Two glass vessels are held in their heaters by one hand screw. This part stands on the deck between them and takes the screw's pull. Heights are from the deck, depths from the part's front plane.

- Brass wing screw, M8 x 1.25, 105 mm up on the centre line. It draws a yoke back until a 16 mm stop tube lands on the front plane
- A clip on the screw, 17 mm behind that plane when clamped, must end the opening after 5 mm
- Two 5 mm pins on the yoke, 12 mm to each side and 9 mm below the screw, slide in this part and stop the yoke turning
- Two M5 screws from below, 24 mm apart and 6 mm behind the plane, reach 8 mm above the deck
- Pull: 250 N forward (0.4 N m on the screw)
- Room: 61 mm wide, 170 mm high
- Spills, 70% ethanol
- 300 a year

A piece of flat bar does this job with sawing, drilling and tapping only. It is 304, which stands spills, and the brass screw will not gall in it.

The clip sets the thickness: 17 less 5 mm of opening is 12 mm, which also gives the M8 thread one and a half diameters.

At the foot, 250 N x 105 mm bends a section of 45 x 12 mm, less the two screw holes. That gives 26,250 / 1,070 = 25 MPa, and the bar itself bends less than 0.1 mm at the screw. The two M5 screws work harder. The post tips about its front edge, 6 mm from them, so each carries 26,250 / 6 / 2 = 2,200 N. Their threads are 10 mm deep for 8 mm of screw.

The guide holes are 5.2 mm, so the pins slide with 0.2 mm of play. The bar is 127 mm tall, which leaves 18 mm of metal above the M8 thread. Two plain 8 mm holes cross it 24 mm below the screw.

CAD program (CadQuery, mm):

```python
"""Clamp post.

The origin is on the deck, midway through the bar's thickness: the front plane is y = -6.
DECK_Z and JAW_Z (the wing screw) are heights above the bench.
"""

import cadquery as cq

DECK_Z = 118
JAW_Z = 223
GUIDES = [(-12, -9), (12, -9)]
GUIDE_D = 5
POST = (45, 12, 127)
POST_SCREW_X = 12
POST_HOLE_V = -24


def blind(d, pitch, depth):
    """Tapped blind hole, drilled three pitches deeper."""
    core, floor = (d - pitch) / 2, depth + 3 * pitch
    return (
        cq.Workplane("XZ")
        .polyline([(0, 0), (d / 2, 0), (d / 2, depth), (core, depth), (core, floor), (0, floor + 0.6 * core)])
        .close()
        .revolve(360, (0, 0, 0), (0, 1, 0))
    )


face = cq.Workplane("XZ", origin=(0, -POST[1] / 2, JAW_Z - DECK_Z))
post = (
    cq.Workplane("XY")
    .box(*POST, centered=(True, True, False))
    .copyWorkplane(face)
    .pushPoints([(0, 0), (-POST_SCREW_X, POST_HOLE_V), (POST_SCREW_X, POST_HOLE_V)])
    .hole(8, POST[1])
    .pushPoints(GUIDES)
    .hole(GUIDE_D + 0.2, POST[1])
)
for x in (-POST_SCREW_X, POST_SCREW_X):
    post = post.cut(blind(5, 0.8, 10).translate((x, 0, 0)))

result = post
```
